A folded steel base pan under a column of battery modules needs a corner piece for its front left and rear right corners, 16,000 a year, for a dry indoor plant room. Taking the corner post's axis at the level of the pan's rim as datum, the pan's inner faces lie 17 mm outward on two sides and its floor 22 mm down, with 3 mm inside bends; an M16 levelling foot stands 22 mm inward across the width and 31 mm inward along the depth, and its stem must be free to wind up 41 mm through the piece. The post, a 40 mm square tube with a 35 mm bore, comes down on a hoist and must find its own place, is locked by an M5 screw from the column's front or rear 9 mm above the rim, and brings down 1.5 kN.

The post's load lands 38 mm from the foot that carries it (√(22² + 31²)), so the piece has to bend: 1,500 × 38 = 57,000 N·mm. A boss 32 mm wide and the full 22 mm deep joins the two. Across the foot's hole its section modulus is about 1,200 mm³, which gives 48 N/mm². The M16 thread goes right through, so the stem can rise, and has 8 mm of metal round it.

On top stands a cross 33 mm wide, with 1 mm of play a side in the post. Its 45° lead-in narrows to 13 mm, so a hanging post may be up to 11 mm off and still slide on. One outward arm is tapped M5 for the locking screw.

Investment casting gives cross, seat and boss in one piece without draft, and leaves only the threads to cut. Cast steel can be welded into the pan. Chamfers of 3 mm below clear the pan's bends.

The model, in build123d:

```python
"""Left corner block."""

import math
from build123d import *

BASE_H = 25
PITCH = {3: 0.5, 4: 0.7, 5: 0.8, 6: 1, 8: 1.25, 16: 2}
TUBE = 40
TUBE_WALL = 2.5
LUG_H, LUG_LEAD, LUG_PLAY = 24.2, 10, 1
LUG_ARM = 10
LUG_HALF = TUBE / 2 - TUBE_WALL - LUG_PLAY
STACK_SCREW_Z = 9
STACK_THREAD = 12
BASE_T = 3
FOOT_IN = (42, 51)  # from the base's sides, and from its ends
FOOT_M = 16
BLOCK, BLOCK_H, BLOCK_FOOT = 39, BASE_H - BASE_T, tuple(edge - TUBE / 2 for edge in FOOT_IN)  # corner block


def both_halves(half):
    """A middle line that is symmetric about its first coordinate's zero."""
    return [(-u, v) for u, v in reversed(half)] + half


def along_x(section, x0, x1):
    """Extrudes a section in (y, z) from x0 to x1."""
    extrude(Plane.YZ.offset(min(x0, x1)) * section, abs(x1 - x0), dir=(1, 0, 0))


def along_y(section, y0, y1):
    """Extrudes a section in (x, z) from y0 to y1."""
    extrude(Plane.XZ.offset(-y0) * section, y1 - y0, dir=(0, 1, 0))


def span(middle, size):
    return middle - size / 2, middle + size / 2


def pierce(places, d, depth):
    """Round holes that reach depth to both sides of each place."""
    with Locations(*places):
        Cylinder(d / 2, 2 * depth, mode=Mode.SUBTRACT)


def lug_cross(half, root, tip, lead):
    """A cross from z = root to its pointed tip, which enters a post."""
    knee = tip - math.copysign(lead, tip)
    with BuildSketch() as outline:
        Polygon(*both_halves([(half, root), (half, knee), (half - lead, tip)]), align=None)
    along_y(outline.sketch, *span(0, LUG_ARM))
    along_x(outline.sketch, *span(0, LUG_ARM))


def lug_roots(piece, *seats):
    """Rounds the inside corners of the cross, and its feet at the heights of its seats."""
    fillet([edge for edge in piece.edges().filter_by(Axis.Z) if math.dist([abs(v) for v in edge.center()][:2], (LUG_ARM / 2, LUG_ARM / 2)) < 0.01], 1.5)
    fillet([foot for z in seats for foot in piece.edges().filter_by_position(Axis.Z, *span(z, 0.02)) if (foot.center() - (0, 0, z)).length < LUG_HALF - 1], 1)


def stack_thread(turn):
    """A core hole through the cross, tapped M5 from one side."""
    mouth = Rot(0, 0, turn) * Location((LUG_HALF, 0, STACK_SCREW_Z), (0, 90, 0))
    pierce([mouth], 5 - PITCH[5], 2 * LUG_HALF)
    pierce([mouth], 5, STACK_THREAD)


def corner_casting(side):
    """Seat, lug and foot boss for the front corner on one side, or for the rear corner across from it."""
    edge, (x, y) = BASE_T - TUBE / 2, BLOCK_FOOT
    with BuildPart() as corner:
        with BuildSketch() as outline:
            with Locations((edge, edge)):
                Rectangle(BLOCK, BLOCK, align=Align.MIN)
            SlotCenterPoint((x / 2, y / 2), BLOCK_FOOT, 2 * FOOT_M)
            fillet([v for v in outline.vertices() if abs(max(v.X, v.Y) - edge - BLOCK) < 0.01], 4)
        extrude(amount=-BLOCK_H)
        chamfer(corner.edges().group_by(Axis.Z)[0], BASE_T)
        lug_cross(LUG_HALF, 0, LUG_H, LUG_LEAD)
        lug_roots(corner, 0)
        if side > 0:
            mirror(about=Plane.YZ, mode=Mode.REPLACE)
    return corner.part


side = -1

with BuildPart() as corner:
    add(corner_casting(side))
    pierce([(-side * BLOCK_FOOT[0], BLOCK_FOOT[1])], FOOT_M, BLOCK_H)
    stack_thread(270)

result = corner.part
```
